The rear bumper beam of an outdoor robot has to be carried from the chassis above it, by one member on each side. Take as datum the point where the member's centre line meets the underside of the chassis rail, a level steel face 30 mm wide. The beam's upright front face is 170 mm behind that point, and its centre 170 mm below; the beam is 50 mm high and runs 41 mm past the member's middle. The wheels can push the robot against an obstacle with 1.07 kN, straight, sideways or on the beam's very end. Forty are made a year; rail and beam are of steel and stand in the rain.

A flat gusset would hold the beam fore and aft but bend easily when it is hit from the side. A box section is equally stiff both ways, so I use 30 × 30 × 2 S235 tube, as wide as the rail above.

It runs at 45°, 240 mm along its centre line. One end is mitred to lie on the rail's underside, the other on the beam's upright face, where its 42 mm footprint fits the 50 mm height. Both ends can be welded all round.

The worst case is a push on the beam's end, which puts 1.12 kN on the nearer stay. That gives 1.12 kN × 170 mm = 191 N·m at the rail, about 103 MPa on 1,860 mm³, against a yield of 235.

Welding shuts the tube, so a 4 mm hole on the underside near the lower end lets hot air out. Left open, it would also let water in, and the bare inside reaches 15 mm lower than the hole, so the water would stand there and rust the 2 mm wall. Powder coat comes next, and once it has cured and cooled I have the hole shut with sealant. The model shows the hole as it is drilled, with a note of the sealant beside its size.

The model, in build123d:

```python
"""Rear stay. A box strut from the rail's underside down to the rear beam, welded all round at both ends: it is as strong sideways as it is fore and aft.

The origin is the datum under the rail. The tube is drawn along z, which runs down and back to the beam when fitted; x then points up and back.
"""

import math
from build123d import *

CHASSIS_TUBE = (30, 30, 2, 3)
FRAME_LOW = 360
BEAM_Z = 190
STAY_LEAN = 45
BREATHER = 4  # lets hot air out during welding; shut with sealant once the powder coat has cured and cooled
sin, cos, tan = (lambda degrees, f=f: f(math.radians(degrees)) for f in (math.sin, math.cos, math.tan))


def at(point, axis=(0, 0, 1), x=None):
    """The place whose z points along axis."""
    return Location(Plane(point, x_dir=x, z_dir=axis))


def pins(places, d, start, end, mode=Mode.ADD):
    """Round bosses from start to end along each place's z, in the part being built."""
    with Locations(*[place * Pos(0, 0, (start + end) / 2) for place in places]):
        return Cylinder(d / 2, abs(end - start), mode=mode)


def holes(places, d, start, end):
    return pins(places, d, start, end, Mode.SUBTRACT)


def tube(section, length, start=0, end=0):
    """Box tube along z from 0, with its two mitres."""
    wide, high, wall, corner = section
    with BuildPart() as body:
        with BuildSketch(Plane.XY.offset(-wide)):
            RectangleRounded(wide, high, corner)
            RectangleRounded(wide - 2 * wall, high - 2 * wall, corner - wall, mode=Mode.SUBTRACT)
        extrude(amount=length + 2 * wide)
        split(bisect_by=Plane((0, 0, 0), z_dir=(-sin(start), 0, cos(start))), keep=Keep.TOP)
        split(bisect_by=Plane((0, 0, length), z_dir=(-sin(end), 0, cos(end))), keep=Keep.BOTTOM)
    return body.part


def across(section, heights, way=(1, 0, 0)):
    """Places on a tube's face, for holes square to it."""
    return [at((way[0] * section[0] / 2, way[1] * section[1] / 2, z), way) for z in heights]


REAR_STAY_L = (FRAME_LOW - BEAM_Z) / cos(STAY_LEAN)
STAY_VENT = across(CHASSIS_TUBE, [REAR_STAY_L - 10], (-1, 0, 0))

with BuildPart() as stay:
    add(tube(CHASSIS_TUBE, REAR_STAY_L, STAY_LEAN, STAY_LEAN - 90))
    holes(STAY_VENT, BREATHER, -CHASSIS_TUBE[2], 0)

result = stay.part
```
